In an oil-immersed load switch, a toothed steel ring stops the blades after each spring-driven throw. Four of these parts hold that ring at its distance from the switch's steel frame.

Datum: the frame's inner face and the switch's axis.

- Frame: 5 mm steel, 200 mm square. Ring plate: 200 mm square, its near face 67 mm from the frame.
- At x ±80, y ±80 an insulating M10 rod passes through frame, part and ring, and clamps them together.
- Each throw brings up to 11 J to the ring. As a first estimate, allow 1 kN sideways on each part.
- Frame and ring are both earthed, the ring only through these parts.
- Mineral oil; no loose scale or flakes.
- 1,200 a year.

The insulating rod is good in tension but should not take the sideways shock, so the post must take it. Nothing here is live, and the ring needs its path to earth, so the post is steel and is welded to the frame.

It is a piece of thick tube, 18 mm outside and 67 mm long, with a spigot beyond that at the ring's end. The 10.5 mm bore passes the rod with room for a slightly crooked weld. Reckoned as a cantilever from the frame, 1 kN at the spigot's middle, 69 mm out, bends it at 69,000 / 506 = 136 MPa. S235 bears that, and the clamped ring end helps. The real shock is still to be tested.

A plain end, on which the ring is only clamped, couldn't take that shock from it. At a friction of 0.15, 1 kN needs 6.7 kN of clamping at each rod, too much for resin-glass threads of this size. The ring, with holes of 10.2 mm, would slip 0.1 mm and strike the rods. So the spigot, 14 mm outside and 4 mm long, enters the ring, which is 6 mm thick. The ring's designer is asked to open its four holes from 10.2 to 14.5 mm. The ring can then slip 0.25 mm to each side of its middle position, or 0.5 mm from one side to the other, before it bears on the spigots, well clear of the rods.

A resin-glass tube would save the plating, but it would leave the ring unearthed. It could also only be clamped, and repeated blows might work it loose.

The tube is sawn square, 71 mm long, and the spigot is turned on one end. The shoulder behind it is the ring's seat, and its 67 mm from the other end set the ring's position. The posts are welded in a jig that holds their spigots, since the ring's holes leave only 0.25 mm round each. After welding, frame and posts are zinc-plated together, which leaves no paint to flake into the oil.

The model, in OpenSCAD:

```openscad
// Ring post, on its own axis: the ring's seat is at z = 0, the spigot below it, and the frame's end at the top.
// The _Z values count from the outer face of the tank wall that carries the switch.

$fn = 96;

FRAME_Z = -19;
HUB_Z = -47;
HUB_T = 20;
SPACER_D = 18;
SPACER_BORE = 10.5;
STAGE_L = 65;
ROTOR_Z = HUB_Z + HUB_T;
HEAD_Z = ROTOR_Z - STAGE_L;
PAWL_T = 6;
SPIGOT_D = 14;  // enters the ring's 14.5 hole
SPIGOT_L = 4;  // stops short of the ring's far face
eps = 0.01;

module ring(bore, outside, length) {
    difference() {
        cylinder(d = outside, h = length);
        translate([0, 0, -eps])
            cylinder(d = bore, h = length + 2 * eps);
    }
}

length = FRAME_Z - HEAD_Z - PAWL_T;

difference() {
    translate([0, 0, -SPIGOT_L])
        ring(SPACER_BORE, SPACER_D, SPIGOT_L + length);
    translate([0, 0, -SPIGOT_L - eps])  // turned away round the spigot
        ring(SPIGOT_D, SPACER_D + 1, SPIGOT_L + eps);
}
```
